The lower body of a waitress-shaped serving robot is a long skirt in two halves. Yours is the front one; 600 a year. Datum: floor and body axis, in mm; the seam lies in the plane through the axis.

Half widths at the seam, as on the rear half:

| Height | 28 | 160 | 305 | 460 | 610 | 750 | 880 to 894 |
|---|---|---|---|---|---|---|---|
| Half width | 280 | 264 | 239 | 209 | 178 | 143 | 103 |

The torso, under 10 kg with the head, stands on the top rim, 85 deep in front.

Inside, the front castors sweep circles of radius 63 about points 151 to the side and 189 ahead, up to 75 high. The drive wheels reach 261 to the side.

Three M18 sensors look level and straight ahead, 305 high, in the middle and 146 to each side. Wedge washers under their heads and nuts take up the skin's slope, 12 degrees in the middle and 27.5 at the sides. An M20 cable gland enters in the middle, 845 high. The surface is wiped daily and must look smooth.

It is a large smooth shell with light loads, so I form it from ABS sheet with a 3 mm wall, over a mould of its inside, and paint it. At 600 a year a one-sided mould is enough.

The shell is drawn off the mould forwards. Every level section therefore narrows from the seam to the front, and the fuller ones lean in by up to 2 degrees beside the seam.

The castors shape the hem. An ellipse would cut across their circles, so the hem is a rounded square, 278 mm deep in front. Higher up the section eases towards an ellipse at the waist.

The rims are trimmed 28 and 894 mm above the floor, and those at the seams stand 0.08 mm back.

Holes can't be formed, so they are drilled in a jig: 20.5 mm for the gland, square to the skin, and 18.5 mm for the sensors. The skin slopes and curves at the sensors, so their holes run along the direction of sight instead.

The part in build123d (millimetres):

```python
"""Skirt front."""

import functools
import math
from bisect import bisect
from itertools import accumulate
from build123d import *

WALL = 3  # formed ABS
DRAFT = 2
SEAM = 0.08
HEM_Z = 28
WAIST_Z = 894
RUN_OUT = 30  # the lofts run on past the shells' open ends
WAIST = (103, 85, 82, 2.3, 2.4)
SKIRT_ROWS = [(HEM_Z - RUN_OUT, 281, 280, 239, 3.7, 3.4), (HEM_Z, 280, 278, 238, 3.7, 3.4), (70, 278, 274, 236, 3.7, 3.4), (160, 264, 257, 225, 3.5, 3.3), (305, 239, 228, 203, 3.1, 3),
              (460, 209, 196, 178, 2.8, 2.7), (610, 178, 166, 152, 2.6, 2.5), (750, 143, 132, 122, 2.5, 2.4), (825, 120, 107, 101, 2.4, 2.4),
              (862, 107, 90, 86, 2.3, 2.4), (880, *WAIST), (WAIST_Z + RUN_OUT, *WAIST)]
SENSOR_Z, SENSOR_PITCH, SENSOR_HOLE = 305, 146, 18.5
WEDGE_BED = 0.04
MIDDLE_WEDGE, OUTER_WEDGE = (12, 3.5), (27.5, 7.5)  # angle, and height on the axis
LEAD_Z = 845
LEAD_HOLE = 20.5


def blended(rows, count, sizes):
    """Rows at even steps on curves through the given ones; the first sizes of a row measure the step."""
    steps = [math.dist(a[:sizes], b[:sizes]) for a, b in zip(rows, rows[1:])]
    rates = [[(v - u) / h for u, v in zip(a, b)] for a, b, h in zip(rows, rows[1:], steps)]
    slopes = [rates[0], *([2 * p * q / (p + q) if p * q > 0 else 0 for p, q in zip(a, b)] for a, b in zip(rates, rates[1:])), rates[-1]]
    run, out = [0, *accumulate(steps)], []
    for i in range(count):
        s = run[-1] * i / (count - 1)
        k = min(bisect(run, s), len(steps)) - 1
        t, h = (s - run[k]) / steps[k], steps[k]
        out.append([(1 + 2 * t) * (1 - t) ** 2 * a + t * (1 - t) ** 2 * h * p + t * t * (3 - 2 * t) * b + t * t * (t - 1) * h * q
                    for a, b, p, q in zip(rows[k], rows[k + 1], slopes[k], slopes[k + 1])])
    return out


def arch(a, b, depth, fullness, count):
    """Points on half a section from rim a to rim b, depth (a vector) high. Full sections lean in by the draft."""
    half = (b - a).length / 2
    lean, flat = math.tan(math.radians(DRAFT)) * min(fullness - 2, 1) * depth.length / half, []
    for k in range(401):
        t = k * math.pi / 400
        rise = math.sin(t) ** (2 / fullness) if 0 < k < 400 else 0
        flat.append((-(1 - lean * rise) * math.copysign(abs(math.cos(t)) ** (2 / fullness), math.cos(t)), rise))
    run = [0, *accumulate(math.hypot((q[0] - p[0]) * half ** 0.5, (q[1] - p[1]) * depth.length ** 0.5) for p, q in zip(flat, flat[1:]))]
    points = []
    for k in range(count):
        s = run[-1] * k / (count - 1)
        i = min(bisect(run, s), 400) - 1
        u, v = (p + (q - p) * (s - run[i]) / (run[i + 1] - run[i]) for p, q in zip(flat[i], flat[i + 1]))
        points.append((a + b) / 2 + (b - a) / 2 * u + depth * v)
    return points


def under_skin(skin, pull, inset, closed):
    """The grid of points that lies inset under a skin; it runs a little past the parting, and past each end that isn't closed."""
    grid = []
    for k, row in enumerate(skin):
        before, after, last = skin[max(k - 1, 0)], skin[min(k + 1, len(skin) - 1)], len(row) - 1
        way = (row[-1] - row[0]).cross(pull).dot(after[0] + after[-1] - before[0] - before[-1])
        inner = [p + (row[min(i + 1, last)] - row[max(i - 1, 0)]).cross(after[i] - before[i]).normalized() * (inset * math.copysign(1, way))
                 for i, p in enumerate(row)]
        for i in (0, -1):
            inner[i] -= pull * ((inner[i] - row[i]).dot(pull) + 0.5)
        grid.append(inner)
    for k, near, shut in ((0, 1, closed[0]), (-1, -2, closed[1])):
        out = (skin[k][-1] - skin[k][0]).cross(pull).normalized()
        out *= math.copysign(1, out.dot(skin[k][0] + skin[k][-1] - skin[near][0] - skin[near][-1]))
        level = skin[k][0].dot(out) + (-inset if shut else 1)
        ways = [out if shut else p - q for p, q in zip(grid[k], grid[near])]
        grid[k] = [p + w * ((level - p.dot(out)) / w.dot(out)) for p, w in zip(grid[k], ways)]
    return grid


def half_body(sections, pull, count, inset=0, closed=(False, False)):
    """A smooth solid on one side of a parting plane, through sections (rim, rim, depth, fullness); with inset, the room inside it."""
    grid = [arch(Vector(a), Vector(b), Vector(pull) * depth, fullness, count) for a, b, depth, fullness in sections]
    if inset:
        grid = under_skin(grid, Vector(pull), inset, closed)
    return Solid.make_loft([Wire([Edge.make_spline(row, parameters=list(range(count))), Edge.make_line(row[-1], row[0])]) for row in grid])


def upright(rows, side, inset):
    """The front (side -1) or rear (+1) half of a body with level sections."""
    return half_body([((-w, 0, z), (w, 0, z), sizes[side > 0], sizes[2 + (side > 0)]) for z, w, *sizes in rows], (0, side, 0), 21, inset)


@functools.cache
def skirt_body(side, inset=0):
    return upright(blended(SKIRT_ROWS, 52, 2), side, inset)


def on_skin(body, start, way):
    """The place where a line from inside a body leaves it, with z outward."""
    point, normal = max(body.find_intersection_points(Axis(start, way)), key=lambda hit: hit[0].dot(Vector(way)))
    return Location(Plane(point, Vector(0, 0, 1).cross(normal), normal))


def on_skirt(side, x, z):
    return on_skin(skirt_body(side), (x, 0, z), (0, side, 0))


def drilled(places, d, depth=10):
    """Holes along the z of each place, that deep to both sides of it."""
    with Locations(*places):
        Cylinder(d / 2, 2 * depth, mode=Mode.SUBTRACT)


SENSOR_WEDGES = (OUTER_WEDGE, MIDDLE_WEDGE, OUTER_WEDGE)
SENSOR_SKINS = [Plane(on_skirt(-1, k * SENSOR_PITCH, SENSOR_Z)) for k in (-1, 0, 1)]
SENSOR_SEATS = [Location(Plane(skin.origin, skin.z_dir.cross(Vector(0, -1, 0)), skin.z_dir).offset(-WEDGE_BED)) for skin in SENSOR_SKINS]
SENSOR_AT = [seat * Rot(tilt, 0, 0) for seat, (tilt, _) in zip(SENSOR_SEATS, SENSOR_WEDGES)]
LEAD_AT = on_skirt(-1, 0, LEAD_Z)


def trim(x=(), y=(), z=()):
    """Rims square to the axes, each as (place, the side that stays)."""
    for way, rims in zip((Vector(1, 0, 0), Vector(0, 1, 0), Vector(0, 0, 1)), (x, y, z)):
        for place, side in rims:
            split(bisect_by=Plane(way * place, z_dir=way * side).offset(SEAM), keep=Keep.TOP)


def between(low, high):
    return (low, 1), (high, -1)


with BuildPart() as shell:
    add(skirt_body(-1))
    trim(y=[(0, -1)], z=between(HEM_Z, WAIST_Z))
    add(skirt_body(-1, WALL), mode=Mode.SUBTRACT)
    drilled(SENSOR_AT, SENSOR_HOLE, 15)
    drilled([LEAD_AT], LEAD_HOLE)

result = shell.part
```
